We need a weather cover for the top deck of a drone, 150 a year. It carries no load but wind and handling, and sits in sun and rain.

Datum: centre of the deck's upper face.

- Two battery packs, centred 78 mm to each side, reach from 120 mm ahead to 110 mm behind and 86.5 mm high. They slide out forward, behind noses 78 mm wide. Low on its outer side each nose has a key that stands 6 mm further out, just ahead of the cover. If a pack is pushed into the wrong bay, its key must meet the cover before the contacts touch.
- Battery sockets reach back to 134 mm, between 66 and 90 mm out on each side.
- A satellite receiver, 56 mm across, stands on the centreline 66 mm ahead, its top 115 mm up. It needs a clear view through the cover.
- Electronics between the packs give off a few watts.
- Four M3 points lie 154 mm out and 89 mm fore and aft.
- Screw heads, 5.7 mm across and 1.7 mm high, dot the deck near the rear edge. Four more stand at each side, 162 and 178 mm out, over the root of an arm that passes the deck's edge at 190 mm.

A large, thin shell at 150 a year suits a heated sheet drawn over one tool. ASA stands sunlight and lets the satellite signal through. The wall is 2 mm once formed. The shell has about 2.3 times the area that it covers, and the sheet thins as it stretches, so it has to start at 4 to 5 mm; a first draw shows which.

The form follows what is underneath. Broad shoulders, 91 mm high, cover the packs. A central spine rises into a cap 145 mm high, which leaves 28 mm over the receiver. Low fairings reach out at both sides. The outer walls lean inward as they rise, so the sheet comes off the tool.

Two mouths, 81 mm wide and 88 mm high, are trimmed in the front. They leave 1.5 mm round each battery nose, enough for a pack to slide without rubbing. The nose's key stays in front of the cover. In the wrong bay it strikes the 75 mm web between the mouths, which it overlaps by 4.5 mm. The pack is then still about 50 mm from home, and the contacts meet only in the last 24 mm.

The sheet's rim is trimmed away except for four tabs, which take the M3 screws. Small notches in the lower edge clear the screw heads at the rear. Warm air leaves through 25 holes of 5 mm in the tail, on a nearly upright face where less rain gets in.

The model, in build123d:

```python
"""Canopy."""

import math
from build123d import *

CLEAR = {2: 2.4, 2.5: 2.9, 3: 3.4, 4: 4.5}
ARMS = 6
ARM_ANGLES = [360 / ARMS * k for k in range(ARMS)]
HUB_R = 190
POST_RINGS = (100, 178)
HINGE_R = 222
ROOT_SCREWS = [(x, y) for x in (-60, -44) for y in (-14, 14)]
CANOPY_WALL = 2
BODY_ROWS = [(0, [(30, -185), (131, -122), (131, 124), (62, 154)]), (91, [(27, -174), (123, -116), (123, 118), (58, 144)])]
SPINE_ROWS = [(0, [(34, -188.5), (58, -105), (58, 70), (44, 159)]), (93, [(31, -177), (58, -105), (58, 70), (40, 147)])]
CAP_ROWS = [SPINE_ROWS[1], (145, [(26, -156), (42, -100), (42, 62), (29, 108)])]
BLISTER_ROWS = [(0, [(112, 44), (204, 25)]), (20, [(112, 41), (201, 23)]), (50, [(112, 34), (164, 19)])]
CANOPY_TAB, TRIM_FILLET, BAY_MOUTH, MOUTH_CORNER = 14, 4.5, (81, 88), 4
VENT_D, VENT_PITCH, VENT_Z, VENT_FROM, VENT_DEPTH, NOTCH_D, NOTCH_H = 5, 9, 45, 160, 15, 8, 2.5
PACK_X = 78
PACK_TO = 110
MOUTH_Y = -108


def polar(radius, angle):
    return radius * math.cos(math.radians(angle)), radius * math.sin(math.radians(angle))


def turn(point, angle):
    return tuple(Vector(*point).rotate(Axis.Z, angle))[:2]


LOBE_ANGLES = [a + 180 / ARMS for a in ARM_ANGLES]
POST_SPOTS = [polar(r, a) for r in POST_RINGS for a in LOBE_ANGLES]
CANOPY_SPOTS = [p for p in POST_SPOTS[ARMS:] if abs(p[0]) > 1]
ROOT_SPOTS = [turn((HINGE_R + x, y), a) for a in ARM_ANGLES for x, y in ROOT_SCREWS]
DOWN = (Align.CENTER, Align.CENTER, Align.MAX)


def holes(plane, spots, d, depth):
    with Locations(plane), Locations(*spots):
        Cylinder(d / 2, depth, align=DOWN, mode=Mode.SUBTRACT)


def kinks(sketch):
    """The corners of an outline, without the places where an arc runs on smoothly."""
    edges = sketch.faces()[0].outer_wire().edges()
    ends = [(e @ t, e % t) for e in edges for t in (0, 1)]
    ways = lambda v: [way for at, way in ends if (at - Vector(v)).length < 1e-4]
    return [v for v in sketch.vertices() if len(ways(v)) == 2 and abs(ways(v)[0].dot(ways(v)[1])) < 0.999]


def shell_body(rows, corner, crown, wall=0.0):
    """A body through the rows' outlines with a rounded crown; with wall, the room inside it."""
    sections = []
    for z, half in rows:
        with BuildSketch(Plane.XY.offset(max(z - wall / 3, 0))) as section:
            Polygon(*half, *[(-x, y) for x, y in half[::-1]], align=None)
            fillet(section.vertices(), corner)
            if wall:
                offset(amount=-wall)
        sections.append(section.sketch)
    with BuildPart() as body:
        loft(sections, ruled=True)
        if wall:
            split(bisect_by=Plane.XY.offset(rows[-1][0] - wall), keep=Keep.BOTTOM)
        fillet(body.faces().sort_by(Axis.Z)[-1].edges(), crown - wall)
    return body.part


def canopy_bodies(wall):
    """The shoulders over the batteries, the spine with its raised cap, and the fairings over the side arms' roots."""
    blisters = [(z, [(x, -y), (x, y)]) for z, (_, (x, y)) in BLISTER_ROWS]
    return [shell_body(BODY_ROWS, 14, 7, wall), shell_body(SPINE_ROWS + CAP_ROWS[1:], 16, 8, wall), shell_body(blisters, 12, 7, wall)]


def canopy_flange():
    """What trimming leaves of the formed sheet's rim: four tabs for the screws."""
    with BuildSketch() as flange:
        for body in canopy_bodies(0):
            add(body.faces().sort_by(Axis.Z)[0])
        with Locations(*[(x - math.copysign(CANOPY_TAB, x), y) for x, y in CANOPY_SPOTS]):
            SlotCenterToCenter(2 * CANOPY_TAB, CANOPY_TAB)
        fillet(kinks(flange.sketch_local), TRIM_FILLET)
    return flange.sketch


VENT_SPOTS = [(VENT_PITCH * i, VENT_Z + VENT_PITCH * k) for i in range(-2, 3) for k in range(-2, 3)]
NOTCH_SPOTS = [p for p in ROOT_SPOTS if p[1] > PACK_TO]

with BuildPart() as canopy:
    add(canopy_bodies(0))
    extrude(canopy_flange(), CANOPY_WALL)
    add(canopy_bodies(CANOPY_WALL), mode=Mode.SUBTRACT)
    with BuildSketch(Plane.XZ.offset(-MOUTH_Y)):  # mouths of the battery bays
        with Locations((PACK_X, BAY_MOUTH[1]), (-PACK_X, BAY_MOUTH[1])):
            RectangleRounded(BAY_MOUTH[0], 2 * BAY_MOUTH[1], MOUTH_CORNER, align=(Align.CENTER, Align.MAX))
    extrude(amount=HUB_R, mode=Mode.SUBTRACT)
    holes(Plane((0, VENT_FROM, 0), (-1, 0, 0), (0, 1, 0)), VENT_SPOTS, VENT_D, VENT_DEPTH)  # vents in the tail
    holes(Plane.XY.offset(CANOPY_WALL), CANOPY_SPOTS, CLEAR[3], CANOPY_WALL)
    holes(Plane.XY.offset(NOTCH_H), NOTCH_SPOTS, NOTCH_D, NOTCH_H)  # clears the screw heads

result = canopy.part
```
